- A moving cable bundle is tied to a bracket, then has to climb over a drum beside it. This part lies under the bundle and starts it upward.
- Bracket: a round wall, 76 mm across. The tie passes through two 3 mm holes in it, 6 mm apart, one on each side of the bundle.
- Drum: 82 mm across, starting 17 mm from the tie. It turns, and carries a sensor block under the bundles that stands out 7 mm more, starting 18 mm from the tie. The bundle should leave the tie at 30°.
- Bundles: 5.6 and 8.4 mm across, in soft braid. Tie: 2.5 × 0.9 mm.
- It must stay put with no fastener but the tie, and have no edge that saws at the braid.
- Indoors. 4 a year, two on each arm.

The part is a wedge of 6 × 11 mm, too small to clamp and mill sensibly, so it is printed in PA12. Nylon is also kind to the braid.

The top slopes at 30°. It is 2.6 mm high in the middle, so the underside of the bundle rises to about 12 mm at the drum, 17 mm on, while the drum stands only 3 mm proud of the bracket. The sensor block stands 10 mm proud; 18 mm from the tie the underside is 13 mm up, so a bundle that runs on straight clears it by 3 mm.

Two 3 mm holes, 6 mm apart, match those in the bracket. The tie's two legs pass through them, so the tie that holds the bundle also keeps the ramp from sliding or turning. A 2.5 × 0.9 mm strap measures 2.7 mm corner to corner and passes freely.

The high edge, where the bundle leaves the ramp, and the upper rims of both holes have a 0.5 mm round. A 0.3 mm chamfer on the high edge isn't enough for a moving braid: it leaves two corners across its way. The holes start 1.5 mm from the middle, where the 8.4 mm bundle is only 0.3 mm above the slope, so the tie would press the soft braid onto sharp rims. The underside is flat; on the round wall its ends stand off by 0.4 mm, which the tie's pull tolerates.

The model, in build123d:

```python
"""Tie ramp."""

from math import radians, tan
from build123d import *

ROUND = 0.5  # on the high edge and the holes' upper rims, where the braid is pressed on
BRIDGE_PITCH = 6
BRIDGE_HOLE = 3
RAMP_L, RAMP_W, RAMP_H, RAMP_RISE = 6, 11, 2.6, 30  # a wedge under the bundle leads a moving loop up over the drum beside it


def outline(corners, plane=Plane.XZ):
    """A sketch through these corners; on XZ it is the ramp's side view."""
    with BuildSketch(plane, mode=Mode.PRIVATE) as sketch:
        with BuildLine():
            Polyline(*corners, close=True)
        make_face()
    return sketch.sketch


half, rise = RAMP_L / 2, RAMP_L / 2 * tan(radians(RAMP_RISE))
with BuildPart() as ramp:
    extrude(outline([(-half, 0), (half, 0), (half, RAMP_H - rise), (-half, RAMP_H + rise)]), amount=RAMP_W / 2, both=True)
    with GridLocations(0, BRIDGE_PITCH, 1, 2):
        Hole(BRIDGE_HOLE / 2)
    high_edge = ramp.edges().filter_by(Axis.Y).sort_by(Axis.Z)[-1]
    fillet([high_edge, *ramp.edges().filter_by(GeomType.ELLIPSE)], ROUND)  # on the slope the holes' rims are ellipses

result = ramp.part
```
